Design the bottom plate of a welding positioner's height-adjustable body. Measured from the front posts' centre line and the machine's middle, four 88.9 mm square posts pass through it at 0 and 609.6 mm to the rear and 520.5 mm to each side. A sleeve stands on the plate round each post, 101.6 mm square outside and 92.1 mm inside. The side walls also stand on it, with their outer faces 584 mm from the middle. A sloping front wall meets it 62 mm ahead of the front posts, and the rear wall's outer face lies 673 mm behind them. At the lowest setting the plate rests on beams 101.6 mm wide under each pair of posts, and its side edges rest on two more that run lengthwise, with their inner faces 564.2 mm from the middle; all these beams have corners of 12.7 mm radius. The work puts up to 100 kN on one front corner. Thirty are made a year.

The 100 kN comes down a front sleeve and the side wall beside it. The sleeve's front and rear walls stand over the rounded corners of the cross beam, where the plate has nothing under it. But its inner wall, 4.76 mm thick, stands over the beam's 76.2 mm flat, and the side wall overlaps the flat of the lengthwise beam by 7.1 mm. Over the sleeve's length alone that is 363 + 721 = 1,084 mm², or 92 MPa, so the plate is squeezed there and hardly bent. Mild steel, 9.53 mm thick, yields at 235 MPa and is enough, and it welds readily to everything that stands on it.

It is one laser-cut rectangle, 750 x 1,168 mm, flush with the side walls' outer faces and with the rear wall. In front it runs 15 mm past the foot of the sloping wall.

The four openings repeat the sleeves' bore, 92.1 mm square with rounded corners. Each post then has the same 1.6 mm a side in the plate as in its sleeve, and no edge catches when a crane lowers the body. The lower edges are broken with a grinder.

CAD program (CadQuery, mm):

```python
"""Floor plate. x runs to the rear from 612 mm ahead of the front posts' centre line, y from the machine's middle, z up from the plate's underside."""

import cadquery as cq

PLATE = 12.7
MEDIUM = 9.53
POST_X = (612, 1221.6)
SIDE_Y = 584
INSIDE_Y = SIDE_Y - PLATE
REAR_X = 1285
SLEEVE_W, SLEEVE_WALL, SLEEVE_R = 101.6, 4.763, 9.5
POST_Y = INSIDE_Y - SLEEVE_W / 2
FLOOR_X = 535

post_holes = (
    cq.Workplane("XY")
    .pushPoints([(x, s * POST_Y) for x in POST_X for s in (-1, 1)])
    .rect(SLEEVE_W - 2 * SLEEVE_WALL, SLEEVE_W - 2 * SLEEVE_WALL)
    .extrude(MEDIUM)
    .edges("|Z")
    .fillet(SLEEVE_R - SLEEVE_WALL)
)

plate = (
    cq.Workplane("XY", origin=(FLOOR_X, 0, 0))
    .box(REAR_X - FLOOR_X, 2 * SIDE_Y, MEDIUM, centered=(False, True, False))
    .cut(post_holes)
)

result = plate
```
